Inside a robot's hollow wrist, a 50 mm bundle of paint and air hoses passes two bevel gears that mesh at an angle. Something must keep the hoses off the teeth.

Take the point where the two gear axes cross as zero; the axes differ by 35°. The first gear has a 68 mm bore. Its teeth come in to 34 mm from its axis and end 21 mm before zero. In that bore, a straight liner of 65 mm inside diameter ends 45 mm before zero. The second gear has an 82 mm bore, and its teeth begin 2 mm before zero. On its axis the next liner, also 65 mm inside, begins 28 mm past zero.

Both gears turn, at up to 1.5 turns a second from the tool axis alone, while the hoses twist between the forearm and the tool. There is nowhere to put a screw. Some grease will reach the part. 400 a year.

The part is a short elbow that stands still while both gears turn round it. Because it is bent by 35°, it can't follow either of them, so it needs no fastening.

Each end is a journal with 0.25 mm of play on the radius: 67.5 mm across in the first gear and 81.5 mm in the second. These narrow gaps also hold the grease back. At both ends 0.25 mm is left to the next liner.

Between the journals the tube necks down to 63.4 mm outside, which leaves 2.3 mm to the first gear's teeth. The second gear's are closer: at the inside of the bend they lean in to 41 cos 35° − 2 sin 35° = 32.4 mm from the first axis, which leaves 0.7 mm, so the waist must not grow. With a 1.5 mm wall the bore there is 60.4 mm, still 10 mm more than the bundle. The bore widens to 65 mm at both ends, so no step catches a hose.

A mitred elbow with a waist and a thick collar would need a split tool with a core. Sintered PA12 needs no tool for 400 a year, and it slides well against steel.

The part in OpenSCAD (millimetres):

```openscad
// An elbow under the bevel mesh of one knuckle. Both gears turn round its legs with a gap seal, and its bend keeps it from turning

$fn = 180;

SLANT = 35;
HOLLOW_R = 34;
LINER_T = 1.5;
LINER_LEG = 45;
LINER_JOINT = 28;
LINER_PLAY = 0.25;
LINER_WAIST = 31.7;
IDLER_BEVEL_INNER = 41;

EDGE = 0.5;
eps = 0.01;

bore = HOLLOW_R - LINER_T;
leg = HOLLOW_R - LINER_PLAY;
collar = IDLER_BEVEL_INNER - LINER_PLAY;
start = LINER_PLAY - LINER_LEG;
end = LINER_JOINT - LINER_PLAY;
throat = LINER_WAIST - LINER_T;

function toward(p, q) = p + EDGE * (q - p) / norm(q - p);

// The two points that break corner p between its neighbours a and b
function broken(a, p, b) = [toward(p, a), toward(p, b)];

module lower_leg() {
    rotate_extrude()
        polygon([
            [bore, start], [leg, start], [leg, -33], [LINER_WAIST, -30],
            [LINER_WAIST, 15], [throat, 15], [throat, -33]
        ]);
}

module upper_leg() {
    waist_top = [LINER_WAIST, 11];
    collar_low = [collar, 14];
    collar_top = [collar, end];
    bore_top = [bore, end];
    throat_top = [throat, 14];

    rotate_extrude()
        polygon(concat(
            [[throat, -15], [LINER_WAIST, -15], waist_top],
            broken(waist_top, collar_low, collar_top),
            broken(collar_low, collar_top, bore_top),
            broken(collar_top, bore_top, throat_top),
            [throat_top]
        ));
}

module knuckle_liner() {
    // Below the mitre, with a hair of overlap into the upper leg
    intersection() {
        lower_leg();
        rotate([0, SLANT / 2, 0])
            translate([-100, -100, -200 + eps])
                cube(200);
    }

    // Above the mitre
    intersection() {
        rotate([0, SLANT, 0])
            upper_leg();
        rotate([0, SLANT / 2, 0])
            translate([-100, -100, 0])
                cube(200);
    }
}

knuckle_liner();
```
